Please design the cup that rests against the user's brow on vintage binoculars. It screws onto a brass ring, 23 × 0.75 thread, that stands 3 mm above the focusing sleeve. The sleeve's top face, 25.5 mm across, is zero.

The eye lens ends 2.4 mm above zero, and the eye's pupil belongs 12.4 mm above. Light reaches it as a 4 mm beam from up to 21° to every side, and the cup must not cut it off. It should also keep side light from the eye lens.

The two cups come as close as 55 mm between centres, and 20 mm must remain between them for the nose. They meet skin, sweat, rain and cold, and must look right for 1918. We need 8,000 a year.

Metal is cold on the brow and rubber would look modern, so the cup is bakelite, right for the period. It is compression moulded without undercuts and then threaded.

The nose allows 35 mm across. Mine is about 32 mm at its widest, which leaves 23 mm. It flares from a 26.5 mm foot on the sleeve to a rounded rim 10.5 mm up, just short of the pupil's place.

A dished face falls from a 28 mm mouth to a 13 mm hole, 6.7 mm above the sleeve. There the light needs 2 × (2 + 5.7 × tan 21°) = 8.4 mm, so nothing is cut off, while the floor round the hole shades the lens.

The thread is 4.2 mm long and takes all 3 mm of the ring, four turns. The wall beside it is 1.75 mm at the foot, and the floor is 1.2 mm thick at the hole.

The model, in CadQuery:

```python
"""Eyecup; the sleeve's top face, the brief's zero, lies at z = 29.5, and z rises toward the eye."""

import cadquery as cq

SLEEVE_Z = (10.5, 29.5)
CLAMP_RING_THREAD = 23
CUP_PITCH = 0.75
CUP_FOOT_D, CUP_D, CUP_WIDEST, CUP_RIM_D, CUP_TOP, CUP_BLEND, CUP_R = 26.5, 32.4, 36.5, 31.4, 40, 5, 1.2
CUP_TAPPED, CUP_ROOM, CUP_HOLE, CUP_FLOOR, CUP_MOUTH = 33.7, 35, 13, 36.2, 28


def rod(d, z0, z1):
    return cq.Workplane("XY").workplane(offset=z0).circle(d / 2).extrude(z1 - z0)


def cup_blank():
    """The eyecup before its thread is cut."""
    profile = (
        cq.Sketch()
        .polygon([
            (CUP_HOLE / 2, SLEEVE_Z[1]),
            (CUP_FOOT_D / 2, SLEEVE_Z[1]),
            (CUP_D / 2, CUP_WIDEST),
            (CUP_RIM_D / 2, CUP_TOP),
            (CUP_MOUTH / 2, CUP_TOP),
            (CUP_HOLE / 2, CUP_FLOOR),
            (CUP_HOLE / 2, SLEEVE_Z[1]),
        ])
        .vertices(">X")
        .fillet(CUP_BLEND)
        .reset()
        .vertices(">Y")
        .fillet(CUP_R)
        .reset()
    )
    return cq.Workplane("XZ").placeSketch(profile).revolve(360, (0, 0, 0), (0, 1, 0))


result = (
    cup_blank()
    .cut(rod(CLAMP_RING_THREAD, 0, CUP_TAPPED))
    .cut(rod(CLAMP_RING_THREAD - CUP_PITCH, 0, CUP_ROOM))
)
```
